A loudspeaker hangs on a drone by a hollow plastic lug between two metal cheeks, which stand 44 mm apart. An M4 bolt runs across through both cheeks and the lug, which is 43.8 mm wide there with walls of 2.7 mm. Tightened, the bolt pulls with up to 3 kN and would crush the lug; this part must prevent that. The lug's holes will be drilled to suit it. It must stay in place when the bolt is out, and stand rain. Make 200 a year.

The bolt's 3 kN should pass from cheek to cheek without touching the plastic. A plain tube round the bolt does that, sawn from 6061 to 44 mm. It stands 0.1 mm proud of the lug at each end, so the cheeks meet metal first.

It is 8 mm across with a 1.5 mm wall. The 5 mm bore clears the M4 bolt by 0.5 mm all round, which absorbs small errors between the holes. The ring has 31 mm2, so 3 kN gives 98 MPa, about a third of the alloy's yield.

The outside also gives the lug more to bear on than a 4 mm bolt would, and a surface for bonding into both walls. The ends need only be square and free of burrs.

The part in build123d (millimetres):

```python
"""Lug tube."""

from types import SimpleNamespace as Sizes
from build123d import *

HORN = Sizes(z=816, wall=2.5, lip=3, cone_x=34.5, screws=(12, 32), boss_d=7, boss=14, lug=(44, 46, -76), bolt=(13, -68))
LUG_TUBE = Sizes(d=8, wall=1.5, length=HORN.lug[0], seat=8.1)  # bonded through both walls, it keeps the bolts from crushing the hollow lug
CUT = Mode.SUBTRACT


def rod(d, axis, span, at=((0, 0),), mode=Mode.ADD):
    """Cylinders along an axis; at lists their other two coordinates, in the order x, y, z."""
    n, middle = "XYZ".index(axis), sum(span) / 2
    with Locations(*[(*p[:n], middle, *p[n:]) for p in at]):
        Cylinder(d / 2, abs(span[1] - span[0]), rotation=[(0, 90, 0), (90, 0, 0), (0, 0, 0)][n], mode=mode)


def hole(d, axis, span, at=((0, 0),)):
    rod(d, axis, span, at, CUT)


d = LUG_TUBE.d
bore = LUG_TUBE.d - 2 * LUG_TUBE.wall
length = LUG_TUBE.length
axis = "X"

with BuildPart() as part:
    rod(d, axis, (0, length))
    hole(bore, axis, (0, length))

result = part.part
```
